This cup forms the body of a camp lamp that sinks into a post when not in use, and it has to spread the light of twelve LEDs. The post's well has round ends and is 47 mm deep; it is 84.6 x 33.6 mm at its floor and widens upward by 0.6° a side. A 3 mm rubber ring on that floor carries the sunken cup. With the centre of the cup's underside as datum, a polycarbonate lid closes the mouth at z 41 and plugs 2 mm into it, set in 2.1 mm from the outside. Under the lid hangs an LED board of 78 x 27 mm, facing down. Below, the cup joins a mast tube of 13.5 mm bore, through which a 2.8 mm cable arrives. The LEDs may reach about 107 °C in summer, and the head may be knocked with 30 N. Quantity: 20,000 a year.

Heat and light pick the material. White polycarbonate scatters the LEDs' light, stands more warmth than acrylic or ABS, and can be welded to a lid of the same plastic.

The cup is 84 x 33 mm at the mouth, which leaves almost 0.8 mm all round in the well at that height, and tapers with 1° of draft toward the foot. Walls of 2 mm leave about 80 x 29 mm inside, so the board goes in with almost 1 mm to spare all round. The foot's edge has a 4 mm radius, which guides the lamp back into its well.

A spigot 13.4 mm across and 14 mm long stands under the foot, to be bonded into the mast. It is hollow, with a bore of at least 8.6 mm for the cable. A 30 N knock halfway up bends it with about 0.7 Nm, or some 3 MPa, so the adhesive matters more than the plastic. The bond is to be tested warm.

The part in FreeCAD (millimetres):

```python
"""Lantern diffuser."""

import math
import FreeCAD as App
import Part
from FreeCAD import Vector

DRAFT = 0.6  # least draft of mouldings, degrees
LANTERN = (84, 33, 44)
MAST_D, MAST_WALL = 15.875, 1.2


def stadium(w, h, z):
    """The outline of a stadium at height z, its round ends drawn as quarter arcs."""
    r = h / 2
    c = w / 2 - r
    k = r * math.sqrt(0.5)

    def arc(a, m, b):
        return Part.Arc(Vector(*a, z), Vector(*m, z), Vector(*b, z)).toShape()

    def line(a, b):
        return Part.LineSegment(Vector(*a, z), Vector(*b, z)).toShape()

    return Part.Wire([
        arc((-c - r, 0), (-c - k, -k), (-c, -r)),
        line((-c, -r), (c, -r)),
        arc((c, -r), (c + k, -k), (c + r, 0)),
        arc((c + r, 0), (c + k, k), (c, r)),
        line((c, r), (-c, r)),
        arc((-c, r), (-c - k, k), (-c - r, 0)),
    ])


def taper(w, h, z0, z1, draft=DRAFT):
    """A drafted extrusion that has its size at z0 and narrows toward z1."""
    by = abs(z1 - z0) * math.tan(math.radians(draft))
    return Part.makeLoft([stadium(w, h, z0), stadium(w - 2 * by, h - 2 * by, z1)], True, True)


def boss(at, d, z0, z1, draft=DRAFT):
    """A round boss, or with a negative draft a cored hole, d across at z0."""
    end = d / 2 - abs(z1 - z0) * math.tan(math.radians(draft))
    return Part.makeCone(d / 2, end, abs(z1 - z0), Vector(*at, z0), Vector(0, 0, z1 - z0))


def cored(at, d, floor, mouth, draft=DRAFT):
    return boss(at, d, floor, mouth, -draft)


def cushion(w, h, z0, z1, edge, draft=2):
    """A drafted body whose far edge is rounded: the outside of a shell, or its room."""
    body = taper(w, h, z0, z1, draft)
    far = [e for e in body.Edges if all(abs(v.Z - z1) < 1e-5 for v in e.Vertexes)]
    return body.makeFillet(edge, far)


def shell(w, h, z0, z1, edge, wall, draft=2):
    outside = cushion(w, h, z0, z1, edge, draft)
    room = cushion(w - 2 * wall, h - 2 * wall, z0, z1 - math.copysign(wall, z1 - z0), edge - wall, draft)
    return outside.cut(room)


high = LANTERN[2] - 3
cup = shell(*LANTERN[:2], high, 0, 4, 2, 1)
cup = cup.fuse(boss((0, 0), MAST_D - 2 * MAST_WALL - 0.05, 0, -14))  # spigot, bonded in the mast
cup = cup.cut(cored((0, 0), 8.6, 2, -14))

result = cup
Part.show(result)
```
